A robot's right arm is a steel tube dressed to look like an arm, and this is the cover's half that faces away from the body, 150 a year. The two halves meet on the tube's centre plane; in that plane, with y backward from the shoulder and z above the floor, the 25 mm tube drops from (0, 1182), bends at a radius of 60 mm and runs forward at z = 888 to y = −296. Upright 10 mm pins on the plane cross the hand at y = −268, through top and bottom, and leave the forearm's top at y = −165; ahead of y = −116 a tray lies at z = 919, and the skirt below reaches 98 mm out from the plane. Inside, an ABS rib 12 mm wide backs the seam from the shoulder to y = −157, and a split former at z = 1016 holds the cover on the tube; both are bonded in. The cover bears no load but takes knocks from guests and door frames, and must be easy to repaint.

Nothing hangs on this cover, so it can be a thin shell. At 150 a year I vacuum-form it from ABS, which is tough, bonds well and takes paint; the one-sided tool is cheap.

The half shell has a 3 mm wall and opens fully toward the parting plane, with 1.5 degrees of draft so that it leaves the tool. It stands 37 mm out along the upper arm, about 30 at the forearm and 42 at the hand. The hand's opening is 56 mm high, so the draw is only 0.75 of the opening and the sheet doesn't thin too far. At the forearm's narrowest place there are still 13.5 mm between tube and wall sideways, 11.5 above the tube and 4.5 below it.

The top stays at z = 916 under the tray. Each pin gets half of a 10.4 mm hole at the trimmed edge, and the edge is cut back 0.08 mm for the adhesive. Arm halves are bonded, then painted together.

CAD program (FreeCAD, mm):

```python
"""Right arm outer."""

import FreeCAD as App
import Part
from FreeCAD import Vector
import math

DRAFT, BOND_LINE = 1.5, 0.16
ARM = [(-4, 1241, 4, 1241, 4), (-18, 1238, 18, 1238, 15), (-31, 1229, 31, 1229, 26), (-40, 1213, 40, 1213, 33),
       (-44, 1185, 44, 1185, 36), (-44, 1125, 44, 1125, 37), (-42, 1075, 42, 1075, 37), (-41, 1040, 41, 1040, 37),
       (-40, 1000, 40, 1000, 37), (-39, 960, 39, 950, 37), (-40, 942, 38, 910, 37), (-44, 931, 27, 880, 36),
       (-53, 924, -4, 867, 34), (-70, 920, -55, 865, 33), (-115, 916, -115, 865, 31), (-165, 915, -165, 865, 30),
       (-215, 915, -215, 868, 29), (-248, 916, -248, 862, 38), (-278, 916, -278, 860, 42), (-305, 912, -305, 864, 36),
       (-321, 903, -321, 873, 22), (-327, 891, -327, 885, 4)]
ARM_FULLNESS = 2.1
ARM_WALL, HAND_Z = 3, 888
TRAY_Z = 919
TRAY_BOLT_Y = -268
SLEEVE_D = 10
TRAY_SCREW_Y = -165


class Skin:
    """One side of a smooth body. A row (u0, v0, u1, v1, rise) is a half section that stands on the parting plane, YZ,
    between two points. Places on it go by s, along the rows, and the angle t."""

    def __init__(self, rows, side, fullness, draft=0.0):
        self.rows, self.side, self.fullness, self.lean = rows, side, fullness, math.tan(math.radians(draft))
        steps = [max(math.dist(a[:2], b[:2]), math.dist(a[2:4], b[2:4])) for a, b in zip(rows, rows[1:])]
        rates = [[(v - u) / h for u, v in zip(a, b)] for a, b, h in zip(rows, rows[1:], steps)]
        self.slopes = [rates[0], *([2 * p * q / (p + q) if p * q > 0 else 0 for p, q in zip(a, b)] for a, b in zip(rates, rates[1:])), rates[-1]]
        self.runs = [0]
        for step in steps:
            self.runs.append(self.runs[-1] + step)
        self.length = self.runs[-1]
        self.outward = 1
        self.outward = math.copysign(1, self.normal(self.length / 2, math.pi / 2).x * side)

    def row(self, s):
        if not 0 < s < self.length:
            k = -(s > 0)
            return [v + slope * (s - self.runs[k]) for v, slope in zip(self.rows[k], self.slopes[k])]
        k = sum(run <= s for run in self.runs) - 1
        h = self.runs[k + 1] - self.runs[k]
        f = (s - self.runs[k]) / h
        return [(1 - f) ** 2 * ((1 + 2 * f) * a + f * h * p) + f * f * ((3 - 2 * f) * b + (f - 1) * h * q)
                for a, b, p, q in zip(self.rows[k], self.rows[k + 1], self.slopes[k], self.slopes[k + 1])]

    def point(self, s, t, lift=0.0):
        u0, v0, u1, v1, rise = self.row(s)
        n = self.fullness
        r = (abs(math.cos(t)) ** n + abs(math.sin(t)) ** n) ** (-1 / n)
        high = rise * r * math.sin(t)
        f = r * math.cos(t) * (0.5 - self.lean * high / math.hypot(u1 - u0, v1 - v0))
        at = Vector(high * self.side, (u0 + u1) / 2 + (u0 - u1) * f, (v0 + v1) / 2 + (v0 - v1) * f)
        return at + self.normal(s, t) * lift if lift else at

    def normal(self, s, t):
        along = self.point(s + 0.5, t) - self.point(s - 0.5, t)
        across = self.point(s, t + 0.01) - self.point(s, t - 0.01)
        normal = along.cross(across)
        normal.normalize()
        return normal * self.outward

    def section(self, s, lift, past, flat):
        points = [self.point(s, -past + (math.pi + 2 * past) * k / 24, lift) for k in range(25)]
        if flat:  # an end section, which is capped
            across = (self.point(s, math.pi) - self.point(s, 0)).cross(self.point(s, math.pi / 2) - self.point(s, 0))
            across.normalize()
            points = [p - across * (p - points[0]).dot(across) for p in points]
        arch = Part.BSplineCurve()
        arch.interpolate(Points=points, Parameters=[float(k) for k in range(25)])
        return Part.Wire([arch.toShape(), Part.LineSegment(points[-1], points[0]).toShape()])

    def body(self, lift=0.0, count=20, past=0.0):
        """The solid under the surface that lies lift off the skin; past carries it over the parting."""
        sections = []
        for k in range(count):
            f, end = k / (count - 1), k in (0, count - 1)
            s = self.length * (0.2 * f + 0.4 * (1 - math.cos(math.pi * f)))  # closer toward the ends, where a loft strays
            sections.append(self.section(s, lift, past, end))
        return Part.makeLoft(sections, True, False, False, 8)


RIGHT = -1

side = RIGHT

skin = Skin(ARM, side, ARM_FULLNESS, DRAFT)
shell = skin.body(count=96).cut(skin.body(-ARM_WALL, count=96, past=0.15))

# Takes the bond line off the open half shell.
shell = shell.cut(Part.makeBox(BOND_LINE, 3000, 3000, Vector(-BOND_LINE / 2, -1500, -1500)))

# Holes, depth to each side of every place.
depth = 40
for y, z in [(TRAY_BOLT_Y, HAND_Z), (TRAY_SCREW_Y, TRAY_Z)]:
    shell = shell.cut(Part.makeCylinder((SLEEVE_D + 0.4) / 2, 2 * depth, Vector(0, y, z - depth)))

result = shell
Part.show(result)
```
